Children push this battery pack into the tail of a toy quadcopter and pull it out again with one hand; the lower half of its case is wanted, 100,000 a year. From the pack's front end and underside, in mm, the upper half joins at z 7.95 and holds a 60 × 30 × 10 lithium pouch cell from x 17.5 to 77.5, its underside at z 4.9 on two foam strips 16 apart, and a circuit board 13 × 29.6 lies centred at x 7.7 with its underside at z 4.45; it carries a 9 mm wide socket that opens in the front and, 6 mm above it, the charger's board. The tunnel is 33.3 wide and 16.3 high, with rails 0.15 below the pack; across its floor stands a wall whose front face is at x 70.6 in the middle and whose top is at z −0.15, with a notch 3.4 wide and 1.2 deep at y −12. The pack must lock there, come out without tools, refuse to enter upside down, and shed the charger's heat.

A latch that bends at every battery change and a case that must stay shut point to one ABS moulding, welded to its lid. A ridge on the rim, 0.4 mm wide and 0.3 mm high, melts in the ultrasonic weld.

The tray is 81.5 × 32.8 mm with 1 mm walls. A tongue is cut free in its floor, 30 mm long, 11 wide and 1.8 thick. Its barb stands 1 mm down and catches 0.85 mm of the fixed wall. Riding over it strains the root by about 1.5 × 1.8 × 1 / 18.75² = 0.8%, which ABS bears repeatedly where the root is smooth. In sharp corners at the root the strain would be much higher and cracks would start, so the slits beside the tongue end in a radius of 0.5 mm. Three ribs let a fingertip lift the tongue, and a 5 mm hook at its end draws the pack out.

The 1 mm slits beside the tongue lie open under the pouch cell, and over the tongue's end a gap 2.3 mm high, under the upper half's lip at x 79.5, leads up to the cell's rear end, so a child's pin could pierce a bare cell and set it on fire. The pack's designer is therefore asked for a glass-epoxy sheet, 61.5 × 29 × 0.3 mm and 1 g, taped to the cell's underside, flush with the cell in front, and for foam strips 0.3 mm thinner, which lie under it. The pack must not be made without this sheet. One that only filled the space between the foam strips would leave 4.9 − 0.3 − 3 = 1.6 mm over the two long ribs beside the tongue, which reach z 3, and a slanted pin would get round its edge. Behind, the sheet stands out 1.5 mm and ends 79.5 − 77.5 − 1.5 = 0.5 mm from the lip, which shuts the way up. It leaves the tongue 4.9 − 1.8 − 0.3 = 2.8 mm to rise, and the tongue needs less than 2.

A 1 mm rib at y −12 passes the notch, but meets the tunnel's roof if the pack is turned over.

Inside, a cross wall parts board and cell, and two long ribs stiffen the floor beside the latch. Eight slots under the board let heat out.

CAD program (FreeCAD, mm):

```python
"""Battery bottom. The pack's front end is at x = -15.5 and its underside at z = 17.55; the brief measures from these."""

import math
import FreeCAD as App
import Part
from FreeCAD import Vector

THIN, DRAFT, RIB_DRAFT, SHUT_OFF = 1.0, 1.0, 0.6, 3.0
SMALL_BOARD_T = 0.8
BATTERY = [(-15.5, 16.4, 1.6), (64, 16.4, 1.2), (66, 14.8, 1.2)]
BATTERY_Z = (17.55, 33.45)
CELL_X = 32
CELL_SIZE = (60, 30, 10)
END_PAD = (23, 10, 2)
WELD_W, WELD_H = 0.4, 0.3  # the energy director on the bottom tray's rim
LATCH_X = (36, 66)
LATCH_W = 11
LATCH_T = 1.8
BARB_X = (51.6, 54.75)
BARB_H = 1
THUMB_X, THUMB_RIBS, THUMB_PITCH, THUMB_H, HOOK_T, HOOK_H = 60.8, 3, 2, 1.2, 1.4, 5  # one fingertip lifts the latch by its ribs and draws the battery by its hook
KEY_X, KEY_Y, KEY_L, KEY_H = -4, -12, 18, 1  # a rib that keeps the battery from going in upside down
GUARD_X = -7.8
GUARD_L = 13
GUARD_W = 29.6
GUARD_Z = 22
FLOOR_RIB_Y = 7.2
FLOOR_RIB_H = 2
GUARD_RIB_Y = 4.7
PACK_VENTS, CHARGE_LED = (8, 3, 7, 1.2), (-5.25, -9.3, 2.4)  # slots over and under the charger: number, pitch, length, width; the LED's x on its board, y and window
SOCKET = (7, 9, 6)
USB_Y = 10.2
USB_W = 8.2
BATTERY_MID = sum(BATTERY_Z) / 2
CHARGER_Z = GUARD_Z + SMALL_BOARD_T + SOCKET[2]
PAD_FACES = [CELL_X + way * (CELL_SIZE[0] / 2 + END_PAD[2]) for way in (-1, 1)]  # the walls at the cell's ends


def tan(angle):
    return math.tan(math.radians(angle))


def both(half):
    """The whole outline from its right half."""
    return half + [(x, -y, radius) for x, y, radius in reversed(half)]


def oblong(x, y, length, width, radius=0):
    return [(x + i * length / 2, y + j * width / 2, radius) for i, j in ((-1, -1), (1, -1), (1, 1), (-1, 1))]


def contour(corners, z=0, inset=0):
    """The lines and arcs round corners (x, y, radius) at height z, drawn in by inset."""
    points = [Vector(x, y, z) for x, y, radius in corners]
    hand = math.copysign(1, sum(a.cross(b).z for a, b in zip(points, points[1:] + points[:1])))
    turns = []
    for k, p in enumerate(points):
        a = (p - points[k - 1]).normalize()
        b = (points[(k + 1) % len(points)] - p).normalize()
        bend = math.atan2(a.cross(b).z, a.dot(b))
        p = p + Vector(-a.y - b.y, a.x + b.x, 0) * (hand * inset / (1 + a.dot(b)))
        radius = corners[k][2]
        if radius:
            radius = max(radius - math.copysign(1, bend) * hand * inset, 0.3)
        run = radius * abs(math.tan(bend / 2))
        middle = p + (b - a).normalize() * (radius * (1 / math.cos(bend / 2) - 1))
        turns.append((p - a * run, middle, p + b * run, radius))
    edges = []
    for (start, middle, end, radius), after in zip(turns, turns[1:] + turns[:1]):
        if radius:
            edges.append(Part.Arc(start, middle, end).toShape())
        edges.append(Part.LineSegment(end, after[0]).toShape())
    return edges


def ruled(low, high):
    """A straight loft through contours, edge to edge; its flat and conical faces stay true planes and cones."""
    faces = [Part.Face(Part.Wire(low)), Part.Face(Part.Wire(high))]
    for a, b in zip(low, high):
        a0, a1 = a.valueAt(a.FirstParameter), a.valueAt(a.LastParameter)
        b0, b1 = b.valueAt(b.FirstParameter), b.valueAt(b.LastParameter)
        if not isinstance(a.Curve, Part.Circle):
            faces.append(Part.Face(Part.makePolygon([a0, a1, b1, b0, a0])))
        elif (a.Curve.Center - b.Curve.Center).cross(Vector(0, 0, 1)).Length < 1e-6:
            side = Part.LineSegment(a0, b0).toShape()
            faces.append(side.revolve(a.Curve.Center, a.Curve.Axis, math.degrees(a.LastParameter - a.FirstParameter)))
        else:
            faces.append(Part.makeRuledSurface(a, b))
    solid = Part.makeSolid(Part.makeShell(faces))
    if solid.Volume < 0:
        solid.reverse()
    # the faces themselves point outward, so that the solid can be filleted
    return Part.makeSolid(Part.makeShell(solid.Faces))


def block(corners, z0, z1, draft=0, inset=0):
    """An outline raised from z0 to z1; it narrows by the draft on the way."""
    return ruled(contour(corners, z0, inset), contour(corners, z1, inset + abs(z1 - z0) * tan(draft)))


def rib(x, y, length, width, tip, root):
    """A rib with these sizes at its tip, thicker toward its root."""
    return block(oblong(x, y, length, width), tip, root, -RIB_DRAFT)


def across(profile, y0, y1):
    """A side profile (x, z) drawn out from y0 to y1."""
    points = [Vector(x, y0, z) for x, z in profile]
    return Part.Face(Part.makePolygon(points + points[:1])).extrude(Vector(0, y1 - y0, 0))


def slot(x, y, length, width, z, height):
    """A round-ended slot along x, raised from z."""
    r = width / 2
    a = length / 2 - r
    wire = Part.Wire([
        Part.LineSegment(Vector(x - a, y - r, z), Vector(x + a, y - r, z)).toShape(),
        Part.Arc(Vector(x + a, y - r, z), Vector(x + a + r, y, z), Vector(x + a, y + r, z)).toShape(),
        Part.LineSegment(Vector(x + a, y + r, z), Vector(x - a, y + r, z)).toShape(),
        Part.Arc(Vector(x - a, y + r, z), Vector(x - a - r, y, z), Vector(x - a, y - r, z)).toShape(),
    ])
    return Part.Face(wire).extrude(Vector(0, 0, height))


def battery_half(z):
    """The bottom tray of the case, from the seam to the face at z. A wall parts the boards' vented room from the cell's, and takes both plugs' thrust."""
    vents, pitch, length, width = PACK_VENTS
    tray = block(both(BATTERY), BATTERY_MID, z, RIB_DRAFT)
    tray = tray.makeFillet(0.7, [e for e in tray.Edges if e.CenterOfMass.z < z + 0.01])
    if tray.Volume < 0:
        tray.reverse()
    room = block(both(BATTERY), BATTERY_MID, z + THIN, RIB_DRAFT, THIN)
    ribs = [rib(PAD_FACES[0] - THIN / 2, 0, THIN, 2 * BATTERY[0][1], BATTERY_MID, z)]
    for side in (1, -1):
        # the two boards lie between these ribs of both trays
        ribs.append(rib(GUARD_X, side * (GUARD_W / 2 - 0.5), THIN, 3.6, GUARD_Z, z))
        # the long ribs stiffen the floor beside the latch, and stay clear of a swollen cell
        ribs.append(rib(GUARD_X - GUARD_L / 2 + 0.7, side * GUARD_RIB_Y, 3, THIN, GUARD_Z, z))
        ribs.append(rib((PAD_FACES[0] + BATTERY[2][0]) / 2, side * FLOOR_RIB_Y, BATTERY[2][0] - PAD_FACES[0] + THIN, THIN, z + THIN + FLOOR_RIB_H, z))
    for r in ribs:
        room = room.cut(r)
    tray = tray.cut(room)
    for port in battery_ports(-1):
        tray = tray.cut(port)
    for i in range(vents):
        tray = tray.cut(slot(GUARD_X, (i - (vents - 1) / 2) * pitch, length, width, z, THIN))
    return tray.removeSplitter()


def battery_ports(up):
    """The notches for the power socket and, in the top tray, for the micro-USB charging socket and the charging light; in the bottom tray the latch's notch."""
    front, width = BATTERY[0][0], SOCKET[1] + 0.3
    if up > 0:
        ports = [(front, 0, width, CHARGER_Z + 0.25),
                 (front, USB_Y, USB_W, CHARGER_Z + 0.5),
                 (front, CHARGE_LED[1], CHARGE_LED[2], CHARGER_Z)]
    else:
        ports = [(front, 0, width, GUARD_Z + SMALL_BOARD_T - 0.15),
                 (BATTERY[2][0], 0, LATCH_W + 2 * THIN - 0.6, BATTERY_Z[0] + THIN / 2)]
    return [block(oblong(x, y, 2 * THIN + 0.4, w), z, BATTERY_MID - up * 0.5, -SHUT_OFF) for x, y, w, z in ports]


def energy_director():
    """It is drawn as moulded, standing into the top tray's rim: the ultrasonic weld melts it away."""
    outer, inner = [ruled(contour(both(BATTERY), BATTERY_MID, THIN / 2 + way * WELD_W / 2),
                          contour(both(BATTERY), BATTERY_MID + WELD_H, THIN / 2 + way * 0.02)) for way in (-1, 1)]
    director = outer.cut(inner)
    for port in battery_ports(1) + battery_ports(-1):
        director = director.cut(port)
    return director


z, (root, tip) = BATTERY_Z[0], LATCH_X
bottom = battery_half(z)
bottom = bottom.fuse(energy_director())
# the wall's tongue enters the top tray
bottom = bottom.fuse(rib(PAD_FACES[0] - THIN / 2, 0, THIN - 0.04, 2 * (BATTERY[0][1] - THIN - 0.1), BATTERY_MID + THIN, BATTERY_MID))
# stiffens the latch's root
bottom = bottom.fuse(across([(root - 10, z + THIN), (root - 7, z + LATCH_T), (root, z + LATCH_T), (root, z + THIN)], -FLOOR_RIB_Y, FLOOR_RIB_Y))
bottom = bottom.removeSplitter()

# frees the latch's tongue; the slits' round ends keep its root from cracking
bottom = bottom.cut(Part.makeBox(tip - root + THIN, LATCH_W + THIN, LATCH_T, Vector(root, -(LATCH_W + THIN) / 2, z)))
for side in (1, -1):
    bottom = bottom.cut(slot(tip, side * (LATCH_W + THIN) / 2, 2 * (tip - root) + THIN, THIN, z, LATCH_T))

bottom = bottom.fuse(Part.makeBox(tip - root, LATCH_W, LATCH_T, Vector(root, -LATCH_W / 2, z)))
bottom = bottom.removeSplitter()
bottom = bottom.fuse(across([(BARB_X[0], z), (BARB_X[1] - 0.6, z - BARB_H), (BARB_X[1], z - BARB_H), (BARB_X[1], z)], -LATCH_W / 2 + 1, LATCH_W / 2 - 1))
for i in range(THUMB_RIBS):
    x = THUMB_X + (i - (THUMB_RIBS - 1) / 2) * THUMB_PITCH
    bottom = bottom.fuse(block(oblong(x, 0, THIN + 0.1, LATCH_W - 2), z, z - THUMB_H, 5))
bottom = bottom.fuse(block(oblong(tip - HOOK_T / 2, 0, HOOK_T, LATCH_W), z, z - HOOK_H, DRAFT))
bottom = bottom.fuse(rib(KEY_X, KEY_Y, KEY_L, THIN, z - KEY_H, z))

result = bottom.removeSplitter()
Part.show(result)
```
